- **Task:** one of two parallel beams in a vacuum gripper for sheet metal; it carries three bars with suction cups.
- **Datum:** the middle of the beam's length, on the face of the gripper's centre plate.
- **Centre plate:** reaches 110 mm each way, with M8 screws at ±90 mm and an 18 mm hole at 0, which takes the head of the middle crossing's screw.
- **Cup bars:** 30 mm wide, lying across at −310, 0 and +310 mm, 40 mm above the plate. One M8 screw goes through each crossing.
- **Load:** all cups together pull 3.6 kN, so 0.6 kN at each crossing.
- **Room:** cup stems with nuts, 28 mm across, hang 57 mm to one side.
- **Mass** counts against the robot's payload.
- **Demand:** 300 a year.

Low mass and a straight shape point to aluminium bar, sawn and drilled. No other machining is needed.

The 40 mm height spans from plate to cup bars. At 30 mm wide the beam clears the stem nuts by 28 mm. The weakest section is at the plate screws, where a 9 mm hole leaves 21 mm of width: 0.6 kN × 220 mm / 5,600 mm³ = 24 MPa. That is a small part of what 6061-T6 bears, and the end bends by only about 0.2 mm, so the cups stay in one plane.

Five holes run straight through the height, at 0, ±90 and ±310 mm. Screws and nuts clamp the full section, so no thread is cut in aluminium and worn joints can be renewed. The beam is 760 mm long.

CAD program (CadQuery, mm):

```python
"""Gripper long bar. It runs along z from its sawn end at z = 0; the brief's datum is at (0, -20, 380), and +y leads from the centre plate to the cup bars."""

import cadquery as cq

CLEARANCE = {8: 9}

BAR = 40
WIDE = 30
LENGTH = 760
CROSS_BARS = (-310, 0, 310)
PLATE_BOLTS = (-90, 90)

result = (
    cq.Workplane("XY")
    .box(WIDE, BAR, LENGTH, centered=(True, True, False))
    .copyWorkplane(cq.Workplane("XZ", origin=(0, -BAR / 2, LENGTH / 2)))
    .pushPoints([(0, x) for x in (*CROSS_BARS, *PLATE_BOLTS)])
    .hole(CLEARANCE[8])
)
```
